The right one of two beams that tie a spraying drone's ends together is needed 3,000 times a year. From its middle, with y toward the tail, trays and plates 50 mm apart grip it from y = ±218 to ±290 in 41.8 mm channels, with 13 mm upright dowels at ±232 and ±275, 8 mm outboard of its axis. M4 screws hold a battery cradle on top at y = 116 and 164, 8 mm outboard, and tank fittings below at y = -135, 15 and 58, 7 mm inboard. Leg sockets slide over it to y = ±197, with M4 screws at mid-height outboard at y = -204 and 190. Full thrust bends it upward with up to 225 N m near the middle. An 8 mm hose and a signal cable run inside.

A closed box is stiff in bending and twist, and its inside is the duct for hose and cable. A 6061-T6 tube of 40 x 50 x 1.5 mm fills the space between plates and channels, so it needs only sawing to 580 mm and drilling in a jig.

Near the middle 225 N m gives about 60 MPa in the top and bottom walls, and about three times as much, 180 MPa, at the edge of a screw hole. That is three quarters of the alloy's least yield of 240 MPa, so the beam holds.

The dowels' holes are 13.4 mm, so that epoxy beds the dowels and takes up errors of the pattern. A 1.5 mm wall is too thin to tap for M4. The screw places therefore have 6 mm holes for blind rivet nuts, countersunk to 7 mm so that their heads lie flush and the leg sockets can slide over them. One 5 mm hole through the bottom wall drains the beam. It lies on the beam's axis at y = -165, between a leg socket and the foremost tank fitting, and weakens the wall no more than a screw hole does. Near mid-height in the outboard wall, its lower edge would lie 17 mm above the beam's inner floor, and water would stay in the beam or run out at its ends into the trays.

The model, in FreeCAD:

```python
"""Right beam."""

import FreeCAD as App
import Part
from FreeCAD import Vector

BEAM_X, BEAM_W, BEAM_H, BEAM_WALL, BEAM_END, BEAM_R = 150, 40, 50, 1.5, 290, 2
BEAM_BOLT_X, BEAM_BOLTS, BEAM_DRAIN_Y, BAND_Y = 158, (232, 275), -165, 58
DOWEL_SEAT = 13.4
RIVET_NUT = (6, 11)
TANK_LUGS = (-135, 15)
UNDER_BEAM_X = 143
CRADLE_SCREWS = (116, 164)
LEG_Y = 197
SOCKET_SCREW_Y = 7
SIDES = (1, -1)


def rounded_bar(w, h, r):
    bar = Part.makeBox(w, 2 * BEAM_END, h, Vector(-w / 2, -BEAM_END, -h / 2))
    return bar.makeFillet(r, [e for e in bar.Edges if e.Length > BEAM_END])


def beam_holes(s):
    """The holes of the beam on side s: mouth, direction, diameter, depth."""
    x, top, down = s * (BEAM_BOLT_X - BEAM_X), BEAM_H / 2, (0, 0, -1)
    return [*[((x, e * y, top), down, DOWEL_SEAT, BEAM_H + 5) for y in BEAM_BOLTS for e in SIDES],
            *[((x, y, top), down, RIVET_NUT[0], 4) for y in CRADLE_SCREWS],
            *[((s * BEAM_W / 2, e * LEG_Y + s * SOCKET_SCREW_Y, 0), (-s, 0, 0), RIVET_NUT[0], 4) for e in SIDES],
            *[((s * (UNDER_BEAM_X - BEAM_X), y, -top), (0, 0, 1), RIVET_NUT[0], 4) for y in (BAND_Y, *TANK_LUGS)],
            ((0, BEAM_DRAIN_Y, -top), (0, 0, 1), 5, 4)]  # the drain, at the lowest place


s = -1

tube = rounded_bar(BEAM_W, BEAM_H, BEAM_R).cut(
    rounded_bar(BEAM_W - 2 * BEAM_WALL, BEAM_H - 2 * BEAM_WALL, BEAM_R - BEAM_WALL))
for at, along, d, depth in beam_holes(s):
    tube = tube.cut(Part.makeCylinder(d / 2, depth, Vector(*at), Vector(*along)))
    if d == RIVET_NUT[0]:
        tube = tube.cut(Part.makeCone((d + 1) / 2, d / 2, 0.5, Vector(*at), Vector(*along)))

result = tube
Part.show(result)
```
